Under each rotor of an outdoor quadcopter hangs a motor pod, and this piece closes it from below and cools the motor controller inside, which sheds about 13 W in the hover and 43 W in short bursts. Taking this piece's joint face as z = 0 and the motor's axis as origin, with x outward, the pod's rim lies at z = 0.8 over a 1 mm rubber gasket squeezed to 0.8 mm, follows a 36 mm radius with 38 mm wide ends at x = 36 and -46, has M3 threads at (32, ±16) and (-41, ±16.5), and surrounds an opening made of a 64 mm circle drawn out to a 20 mm radius at x = -22. At the rim's ends the pod's nose and its arm socket reach down past the joint, with flat faces at x = 36 and x = -46 that end at z = -10.2 and -6.2. The controller board's underside lies 2.5 mm above z = 0 on a 0.5 mm thermal pad, with M3 screws at (18, ±18) and (-18, ±20.3); rotor wash flows past outside, rain must stay out, and 600 are made yearly.

Heat has to go straight from board to air, so lid and cooler are one piece of 6061-T6, milled from two sides.

A 2 mm land rises into the pod's opening with 0.2 mm of play and meets the thermal pad. Around it, a 3 mm flange follows the pod's rim and presses the gasket. The space between nose and arm socket is 82 mm long, and a flange as long as the rim would have no play there and might not go in. So each end stops 0.3 mm short, at x = 35.7 and -45.7, and the flange is 81.4 mm long. Land and flange together give the board screws 5 mm of thread.

Below are ten fins, 2 mm thick, 8 mm high and at 6 mm pitch. Their faces add about 90 cm² in the rotor's wash. The 4 mm gaps suit an ordinary end mill, and the board's screw holes come out in those gaps instead of cutting into a fin. The fins' ends follow 22 mm corners to stay within the rim, and the outermost fins leave room for the four rim screws, whose heads bear on the flat flange. The temperature at full thrust still has to be measured.

The model, in FreeCAD:

```python
"""Heat sink."""

import math
import FreeCAD as App
import Part
from FreeCAD import Vector

CLEAR = {3: 3.4, 4: 4.5, 5: 5.5, 12: 12.3}
Z = Vector(0, 0, 1)


def polar(r, angle):
    return r * math.cos(math.radians(angle)), r * math.sin(math.radians(angle))


POD_R = 36
POD_FRONT = 36
POD_REAR = -46
SOCKET_W = 38
POD_ROOM_D = 64
POD_TAIL_X = -22
POD_TAIL_R = 20
SINK_SCREWS = [(32, -16), (32, 16), (-41, 16.5), (-41, -16.5)]
SINK_T = 3
SINK_PLAY = 0.2
SINK_END_PLAY = 0.3  # at either end of the flange, toward nose and arm socket
SINK_LAND_H = 2
FINS, FIN_PITCH, FIN_T, FIN_H, FIN_FIELD = 10, 6, 2, 8, (72, 58, 22)
ESC_SCREWS = [(18, -18), (18, 18), (-18, 20.3), (-18, -20.3)]
SINK_HOLES = [*((p, CLEAR[3]) for p in SINK_SCREWS), *((p, 3) for p in ESC_SCREWS)]


def drill(body, holes):
    """Threads stand at their major diameter."""
    length = SINK_T + SINK_LAND_H + 0.4
    return body.cut([Part.makeCylinder(d / 2, length, Vector(x, y, -SINK_T - 0.2)) for (x, y), d in holes])


def tangent(point, centre, r, side):
    """Where a line from point touches the circle."""
    away = point - centre
    turn = App.Rotation(Z, side * math.degrees(math.acos(r / away.Length)))
    return centre + turn.multVec(away.normalize()) * r


def pod_plan(end_play=0):
    """Plan of the pod's rim, with either end cut back by end_play."""
    front = Vector(POD_FRONT - end_play, SOCKET_W / 2, 0)
    rear = Vector(POD_REAR + end_play, SOCKET_W / 2, 0)
    a, b = tangent(front, Vector(), POD_R, 1), tangent(rear, Vector(), POD_R, -1)
    front2, rear2, a2, b2 = (Vector(p.x, -p.y, 0) for p in (front, rear, a, b))
    return Part.Face(Part.Wire([
        *Part.makePolygon([a2, front2, front, a]).Edges,
        Part.Arc(a, Vector(0, POD_R, 0), b).toShape(),
        *Part.makePolygon([b, rear, rear2, b2]).Edges,
        Part.Arc(b2, Vector(0, -POD_R, 0), a2).toShape(),
    ]))


def pod_room(inset=0):
    """Plan of the controller's room: a circle, drawn out toward the arm."""
    r, tail = POD_ROOM_D / 2 - inset, POD_TAIL_R - inset
    normal = math.degrees(math.acos((r - tail) / POD_TAIL_X))
    (ax, ay), (bx, by) = polar(r, normal), polar(tail, normal)
    a, a2 = Vector(ax, ay, 0), Vector(ax, -ay, 0)
    b, b2 = Vector(POD_TAIL_X + bx, by, 0), Vector(POD_TAIL_X + bx, -by, 0)
    return Part.Face(Part.Wire([
        Part.Arc(a2, Vector(r, 0, 0), a).toShape(),
        Part.LineSegment(a, b).toShape(),
        Part.Arc(b, Vector(POD_TAIL_X - tail, 0, 0), b2).toShape(),
        Part.LineSegment(b2, a2).toShape(),
    ]))


FIN_X = [(k - (FINS - 1) / 2) * FIN_PITCH for k in range(FINS)]

flange = pod_plan(SINK_END_PLAY).extrude(Z * -SINK_T)

fin_z = -SINK_T - FIN_H
field_l, field_w, field_r = FIN_FIELD
field = Part.makeBox(field_l, field_w, FIN_H, Vector(-field_l / 2, -field_w / 2, fin_z))
field = field.makeFillet(field_r, [e for e in field.Edges if e.BoundBox.ZLength > FIN_H / 2])
fins = [
    Part.makeBox(FIN_T, 3 * POD_R, FIN_H, Vector(x - FIN_T / 2, -1.5 * POD_R, fin_z)).common(field)
    for x in FIN_X
]

land = pod_room(SINK_PLAY).extrude(Z * SINK_LAND_H)
land = land.makeChamfer(0.5, [e for e in land.Edges if e.CenterOfMass.z > SINK_LAND_H - 0.01])

sink = flange.multiFuse([*fins, land]).removeSplitter()
result = drill(sink, SINK_HOLES)
Part.show(result)
```
